Position contacts can be added to a transfer switch on site. A thin shaft with three rockers presses them, and this lever turns that shaft from a crank. Distances are from the last pole's outer face, outward.

- Crank: on a parallel axis 64 mm behind the rocker shaft, turning 45° each way from off. Its PA6 pin, 6 mm thick at 18 mm radius, reaches from 3.5 to 9 mm. Its arm ends at 3.5 mm, and its hub of 16 mm diameter lies in the pin's plane.
- Rocker shaft: steel hexagon, 5 mm across flats, with a retaining clip at 9.5 mm.
- Bearing: an 8.2 mm hole in the pole case, beginning 3.9 mm inside the face. This part must carry the shaft's end in it.
- Forces are light; the crank starts suddenly.
- 8,000 cycles at -25 to 70 °C.
- 3,000 pieces a year.

The crank pin is 64 - 18 = 46 mm from the rocker shaft at off and 52.8 mm at either source. A slot must therefore let it slide. Mine is 6.6 mm wide, starts at 41.7 mm and is open at the lever's end. That end lies at 55 mm, which covers the pin's centre and stays 1 mm short of the crank's hub at off.

Lever and bearing are one moulding. The 8 mm hub runs 12.5 mm inward from the lever's inner face, so 4.6 mm of it turns in the pole case. Its outer end meets the clip. At the hexagon's corners the wall thins from 1.1 mm at the lever to 0.8 mm at the inner end, enough for these light forces.

PBT with 30% glass is stiff and takes up little moisture, so the thin hub keeps its fit. The lever is 13 x 4 mm with prongs about 3.2 mm wide. A pocket 2 mm deep thins its middle to a 2 mm web. The hexagon is narrowest at the parting and widens to both ends for the cores.

CAD program (OpenSCAD, mm):

```openscad
// Rocker fork. x runs outward along the rocker shaft's axis and is 367.5 at the last pole's outer face; y points back to the crank.

$fn = 96;

DRAFT = 0.6;  // degrees, on all mouldings
PLAY = 0.2;
POLES_X = [187.5, 367.5];
AXIS_D = 64;
ROCKER_D = 128;
ROCKER_HEX = 5;
ROCKER_HUB = 8;
ROCKER_W = 7;
ROCKER_JOURNAL = 5;
CRANK_R = 18;
CRANK_PIN = 6;
ROCKER_FORK_X = [371.5, 375.5];
ROCKER_CLIP_X = 377;
eps = 0.01;

reach = ROCKER_D - AXIS_D - CRANK_R;
start = ROCKER_FORK_X[0];
hub_ends = [POLES_X[1] - ROCKER_W / 2 - ROCKER_JOURNAL, ROCKER_CLIP_X];

// A round bar along x, either way. With draft it narrows toward the end.
module along_x(r, start, end, draft = DRAFT) {
    length = abs(end - start);
    translate([start, 0, 0])
        rotate([90, 0, end > start ? 90 : -90])
            cylinder(h = length, r1 = r, r2 = r - length * tan(draft));
}

// A hexagon along x, corners on y, that widens toward the end.
module hexagon(flats, start, end) {
    length = abs(end - start);
    translate([start, 0, 0])
        rotate([90, 0, end > start ? 90 : -90])
            cylinder(h = length,
                     r1 = flats / 2 / cos(30),
                     r2 = (flats / 2 + length * tan(DRAFT)) / cos(30),
                     $fn = 6);
}

// A slot between two centres on the y axis.
module slot(a, b, width, start, end, draft = DRAFT) {
    hull()
        for (y = [a, b])
            translate([0, y, 0])
                along_x(width / 2, start, end, draft);
}

// The lever's plate; each corner is y, z, radius.
module plate() {
    hull()
        for (c = [[-5.5 + 4, 6.5 - 4, 4], [reach + 9 - 2, 6.5 - 2, 2]], side = [-1, 1])
            translate([0, c[0], side * c[1]])
                along_x(c[2], ROCKER_FORK_X[0], ROCKER_FORK_X[1]);
}

difference() {
    union() {
        plate();
        // The hub, on both sides of the parting; its inner end is the journal
        for (end = hub_ends)
            along_x(ROCKER_HUB / 2, start, end);
    }

    // Fork for the crank pin
    slot(reach - 1, reach + 20, CRANK_PIN + 3 * PLAY,
         ROCKER_FORK_X[0] - eps, ROCKER_FORK_X[1] + eps, -DRAFT);

    // Pocket in the lever
    slot(10, reach - 10, 6, ROCKER_FORK_X[1] + eps, start + 2);

    // Hexagon bore, narrowest at the parting
    for (end = hub_ends) {
        way = sign(end - start);
        hexagon(ROCKER_HEX + PLAY / 2, start - way * eps, end + way * eps);
    }
}
```
